Datum: the feed shaft's axis and the top of the bracket below; x right, y back; mm.
- Holds the upper ends of two upright gear shafts and a selector rod in a drill's feed box.
- Feed shaft at 0, 0 and pinion shaft at -36.6, 52.2, each with a 6003 bearing (35 x 10), from 0 to 10 above the bracket. The lower bearings fix both shafts endways.
- Selector rod, 14 thick, at -107, -15; it ends 16 above the bracket. In front of it an arm of its fork slides up and down past the plate, from x = -129 to -101, its back at y = -31.
- The bracket offers M8 threads at (-52, 141), (18, 141), (18, 85), and 6 mm dowels at (-32, 141), (18, 105).
- A gear turns over the pinion shaft: its hub 17 above the bracket, its rim, 182.5 across, 23 above. A spacer 22 across rises from that bearing.
- Under 0.3 kN at each bearing; grease and warmth.
- 300 a year.

The two bearings must keep the gears' centre distance, so both seats are bored in one plate and two dowels place it on the bracket. The loads are small. What matters is a flat, steady plate that reaches out over the selector rod, and a sand casting in iron, faced on both sides, does that.

It is 16 mm thick, which leaves 1 mm below the turning hub. Two of the three screws reach under the gear's rim, which turns 7 mm above the plate, less than the height of an M8 head. So the heads are sunk 9 mm.

Since the lower bearings hold the shafts, these must not. Their seats have 0.01 mm of play and 0.4 mm of spare depth, so the outer rings slide as the shafts grow warm. A chamfer at each mouth leads the bearings in when the plate is lowered over both shafts at once. Above the pinion shaft's seat a 29 mm opening lets the spacer pass; the other seat has the same opening.

The model, in FreeCAD:

```python
"""Feed bridge, in the drill head's coordinates: the feed shaft stands at WORM_XY = (152, -85), the pinion shaft at FEED_XY, and the bracket's top is at z = 446."""

import FreeCAD as App
import Part
from FreeCAD import Vector
from math import acos, atan2, cos, degrees, dist, radians, sin, tan


def polar(r, angle):
    return r * cos(radians(angle)), r * sin(radians(angle))


def heading(a, b):
    return degrees(atan2(b[1] - a[1], b[0] - a[0]))


def shaft_between(a, from_a, b, from_b, side):
    """Where a shaft stands that keeps its centre distances to the shafts a and b."""
    span = dist(a, b)
    x, y = polar(from_a, heading(a, b) + side * degrees(acos((from_a**2 + span**2 - from_b**2) / (2 * from_a * span))))
    return a[0] + x, a[1] + y


SLIP = 0.03
EASY, END_FLOAT = 0.01, 0.4  # H7 seats that a bearing slides into: their play, their spare depth
DRAFT = 1
BLEND = 8
CLEAR = {3: 3.4, 4: 4.5, 5: 5.5, 6: 6.6, 8: 9, 10: 11, 12: 13.5, 16: 17.5, 20: 22, 24: 25}
COUNTERBORE = {4: 8, 5: 10, 6: 11, 8: 15, 10: 18, 12: 20, 16: 26, 20: 33}
BEARING = {"6003": (17, 35, 10), "6005": (25, 47, 12), "6006": (30, 55, 13), "6007": (35, 62, 14),
           "6008": (40, 68, 15), "6009": (45, 75, 16), "6012": (60, 95, 18), "6020": (100, 150, 24),
           "6204": (20, 47, 14), "7004 B": (20, 42, 12), "7006 B": (30, 55, 13), "61836": (180, 225, 22), "51106": (30, 47, 11), "51107": (35, 52, 12), "51120": (100, 135, 25)}
DOWEL, DOWEL_L = 6, 24  # ISO 2338
RACK_MODULE = 2
QUILL_RACK = 33
FEED_MODULE, TAKE_OFF, FEED_PAIRS = 1.25, (48, 144), ((34, 68), (17, 85), (25, 77))
FEED_Z = 396
QUILL_TEETH = 19
WORM_MODULE = 2
WORM_TEETH = 80
WORM_PITCH_D = 40
HUB_X = QUILL_RACK + RACK_MODULE * QUILL_TEETH / 2
WORM_XY = (HUB_X + (WORM_MODULE * WORM_TEETH + WORM_PITCH_D) / 2, -85)
FEED_XY = shaft_between((0, 0), FEED_MODULE * sum(TAKE_OFF) / 2, WORM_XY, FEED_MODULE * sum(FEED_PAIRS[0]) / 2, 1)
BRACKET_TOP = 446
BRACKET_T = 16
BRACKET_LEFT = 85
BRACKET_RIGHT = 182
BRACKET_BACK = 69
BRACKET_OUTLINE = [(31, -114), (BRACKET_RIGHT, -114), (BRACKET_RIGHT, BRACKET_BACK - 1), (BRACKET_LEFT, BRACKET_BACK - 1), (BRACKET_LEFT, -55), (31, -82)]
BRIDGE_SCREW, BRIDGE_SCREW_L = 8, 20
BRIDGE_SCREWS = [Vector(x, y, BRACKET_TOP + 7) for x, y in ((100, 56), (170, 56), (170, 0))]
BRIDGE_DOWELS = [Vector(x, y, BRACKET_TOP) for x, y in ((120, 56), (170, 20))]
ROD_D = 14
FEED_FORK = Vector(45, -100, FEED_Z)


def outline(points, z, r, inset=0):
    """A wire through counterclockwise points, its corners rounded by r, then moved inwards by inset."""
    corners = [Vector(x, y, z) for x, y in points]
    arcs = []
    for i, corner in enumerate(corners):
        before = (corner - corners[i - 1]).normalize()
        after = (corners[(i + 1) % len(corners)] - corner).normalize()
        turn = 1 if before.cross(after).z > 0 else -1
        a, b = Vector(-before.y, before.x, 0), Vector(-after.y, after.x, 0)
        center = corner + (a + b) * (turn * r / (1 + a.dot(b)))
        reach = turn * r - inset
        arcs.append([center - n * reach for n in (a, (a + b).normalize(), b)])
    edges = []
    for i, arc in enumerate(arcs):
        edges.append(Part.Arc(*arc).toShape())
        edges.append(Part.LineSegment(arc[2], arcs[(i + 1) % len(arcs)][0]).toShape())
    return Part.Wire(edges)


def boss(d, z0, z1, place):
    """A cylinder from z0 to z1 of the place."""
    return Part.makeCylinder(d / 2, z1 - z0, place + Vector(0, 0, z0))


def bearing_pocket(number, place, relief=2, fit=0, spare=0):
    """A seat above the place, relieved so that only the outer ring bears; spare is the end float of a free bearing."""
    _, outside, width = BEARING[number]
    return [boss(outside - 6, 0, width + relief, place), boss(outside + fit, 0, width + spare, place)]


def lead_in(d, place, size):
    """The chamfer at the mouth of a seat."""
    return Part.makeCone(d / 2 + size, d / 2, size, place)


def feed_bridge_skin():
    bottom = outline(BRACKET_OUTLINE, BRACKET_TOP, BLEND)
    top = outline(BRACKET_OUTLINE, BRACKET_TOP + BRACKET_T, BLEND, BRACKET_T * tan(radians(DRAFT)))
    return Part.makeLoft([bottom, top], True, True)


cuts = []
for seat in (Vector(*xy, BRACKET_TOP) for xy in (FEED_XY, WORM_XY)):
    cuts += bearing_pocket("6003", seat, relief=6, fit=EASY, spare=END_FLOAT)
    cuts.append(lead_in(BEARING["6003"][1] + EASY, seat, 1))
cuts.append(boss(ROD_D, 0, BRACKET_TOP + BRACKET_T - FEED_Z, FEED_FORK))
for place in BRIDGE_SCREWS:
    cuts.append(boss(CLEAR[BRIDGE_SCREW], -BRIDGE_SCREW_L, 0, place))
    cuts.append(boss(COUNTERBORE[BRIDGE_SCREW], 0, 9, place))
for place in BRIDGE_DOWELS:
    cuts.append(boss(DOWEL + SLIP, 0, DOWEL_L / 2 + 4, place))

part = feed_bridge_skin()
for tool in cuts:
    part = part.cut(tool)

result = part.removeSplitter()
Part.show(result)
```
